When the key of a server bezel is turned to "locked", this arm on the lock's spindle must block a sliding latch plate. Datum: the spindle's axis, at the face of the washer that the arm seats on, in mm.

The plate's edge stands 16.3 from the axis, in line with the spindle's flats when locked. It is 2 thick, starts 0.4 beyond the washer, and leans 11° to the arm's plane. It may move 0.5 at most before it is blocked, and may be forced toward the axis with 80 N. Unlocked, a quarter turn away, the same edge comes in to 10.3. Other edges of the plate pass 7 from the axis.

The spindle has 4 across flats, on a diameter of 6 for the first 1 mm and then on an M5 thread. It ends 5.3 beyond the washer, and an M5 nut, 2.7 high, must fit on it behind the arm. Dry indoor air; 50,000 needed yearly.

The push runs straight from the plate to the spindle, so a flat arm in compression will do. I blank it from 2 mm DC01 steel, tumble it and zinc plate it. Two millimetres overlap the plate's edge by about 1.6 mm and leave 3.3 mm of spindle for the nut.

The arm reaches 16 mm, which leaves a 0.3 mm gap. With square corners on its 11 mm width it would sweep a radius of 16.9 mm and strike the plate. So the nose is rounded at 5 mm and keeps a flat only 1 mm wide. That flat also holds the contact within 0.5 mm of the axis line: 80 N then turns the lock with 40 N·mm at most.

The tail and sides stay 5.5 mm from the axis, inside the plate's other edges and clear of its path when unlocked. The hole is 4.1 mm across flats, so it slips on by hand.

The model, in CadQuery:

```python
"""Lock cam."""

import cadquery as cq

DRIVE_D = 6
SPINDLE_AF = 4
CAM_T, CAM_R, CAM_REACH = 2, 5.5, 16

cam = (
    cq.Workplane("XY", origin=(-CAM_R, 0, 0))
    .box(CAM_R + CAM_REACH, 2 * CAM_R, CAM_T, centered=(False, True, False))
    .edges("|Z")
    .fillet(CAM_R - 0.5)
)

# Six-sided spindle hole with rounded corners
x, y = 2.3, SPINDLE_AF / 2 + 0.05
tip = DRIVE_D / 2 + 0.75
spindle_hole = (
    cq.Workplane("XY")
    .polyline([(x, -y), (tip, 0), (x, y), (-x, y), (-tip, 0), (-x, -y)])
    .close()
    .extrude(CAM_T)
    .edges("|Z and (not (>X or <X))")
    .fillet(0.5)
    .edges(">X or <X")
    .fillet(DRIVE_D / 2)
)

result = cam.cut(spindle_hole)
```
